A bumper ring on a pool cleaner spins freely on a fixed round flange, and this part keeps it from lifting off. Heights are from the middle plane of the bumper. The flange is 116 mm across with its underside at −3.8 mm, and a neck 73 mm wide slants away below it at 40°, reaching 49 mm from the flange's centre at −7 mm. The bumper's PP hub has a recess 120.4 mm across, open from below at −7 mm, with a ledge at −4.5 mm. When somebody lifts the bumper by its edge, 175 mm out, with 20 N, about 42 N bears on one side of this part. The joint is never opened again, works wet and sees grit. Production is 50,000 a year.

Since the joint stays shut for life and the bumper is PP, I make this a PP ring and spin-weld it into the recess. Screws would need bosses and could rust, and a snap could let go under a 42 N lift.

The ring fills the recess from −7 to −4.5 mm, so it is 2.5 mm thick and leaves 0.7 mm under the flange for grit and warp. Its 106 mm hole clears the slanting neck by about 4 mm and leaves 5 mm of overlap under the flange. If only 30 mm of its arc takes the 42 N, about 4.5 mm from the weld, bending is near 6 MPa, which PP bears.

Six dogs, 10 mm long and 3 mm high, stand on the underside for the welding tool to drive. The ring is moulded 121 mm across, 0.3 mm larger all round than the recess, and that 0.3 mm is what melts. At 120.4 mm it would be just as wide as the recess and have nothing to melt, so the weld couldn't be relied on. The upper outer corner is cut back by 0.6 mm, to 119.8 mm across at the top, so that the ring still enters; the ledge then stops it at −4.5 mm. Two plates mould it.

The model, in FreeCAD:

```python
"""Deflector keeper. Ring under the fixed flange, spin-welded into the bumper's hub by its six dogs; the 0.3 mm that melts stands out all round."""

import math

import FreeCAD as App
import Part
from FreeCAD import Vector

TRACK_Z = (-3.8, -0.6)
RING_HUB_R = (53, 62)
RING_SKIRT_Z = -7
RING_END_PLAY = 0.7
KEEPER_R = 60.2  # of the recess, and of the ring once it is welded
MELT = 0.3  # the ring is moulded so much larger all round
TABS, TAB_PHASE, TAB_W, TAB_T, TAB_H = 6, 10, 10, 2, 3


def half_section(points):
    """The section (radius, station) of a round piece."""
    corners = [Vector(r, 0, s) for r, s in points]
    return Part.Face(Part.makePolygon(corners + corners[:1]))


def rounded_rectangle(centre, length, width, radius):
    """A level rectangle with round corners, as a wire."""
    x, y = length / 2 - radius, width / 2 - radius
    arcs = []
    for i, (dx, dy) in enumerate([(x, y), (-x, y), (-x, -y), (x, -y)]):
        circle = Part.Circle(centre + Vector(dx, dy, 0), Vector(0, 0, 1), radius)
        arcs.append(Part.ArcOfCircle(circle, i * math.pi / 2, (i + 1) * math.pi / 2))
    edges = []
    for i, arc in enumerate(arcs):
        edges.append(arc.toShape())
        edges.append(Part.LineSegment(arc.EndPoint, arcs[(i + 1) % 4].StartPoint).toShape())
    return Part.Wire(edges)


inner, rim, top = RING_HUB_R[0], KEEPER_R + MELT, TRACK_Z[0] - RING_END_PLAY
keeper = half_section([(inner, RING_SKIRT_Z), (rim, RING_SKIRT_Z), (rim, top - 2 * MELT), (rim - 2 * MELT, top),
                       (inner + 0.5, top), (inner, top - 0.5)]).revolve(Vector(0, 0, 0), Vector(0, 0, 1), 360)

# The tabs draw in by 3 degrees towards their ends
draft = TAB_H * math.tan(math.radians(3))
tab_r = KEEPER_R - TAB_T / 2 - 0.4
root = rounded_rectangle(Vector(tab_r, 0, RING_SKIRT_Z), TAB_T, TAB_W, 0.8)
tip = rounded_rectangle(Vector(tab_r, 0, RING_SKIRT_Z - TAB_H), TAB_T - 2 * draft, TAB_W - 2 * draft, 0.8 - draft)
tab = Part.makeLoft([root, tip], True, True)
tabs = [tab.rotated(Vector(0, 0, 0), Vector(0, 0, 1), TAB_PHASE + i * 360 / TABS) for i in range(TABS)]

result = keeper.multiFuse(tabs).removeSplitter()
Part.show(result)
```
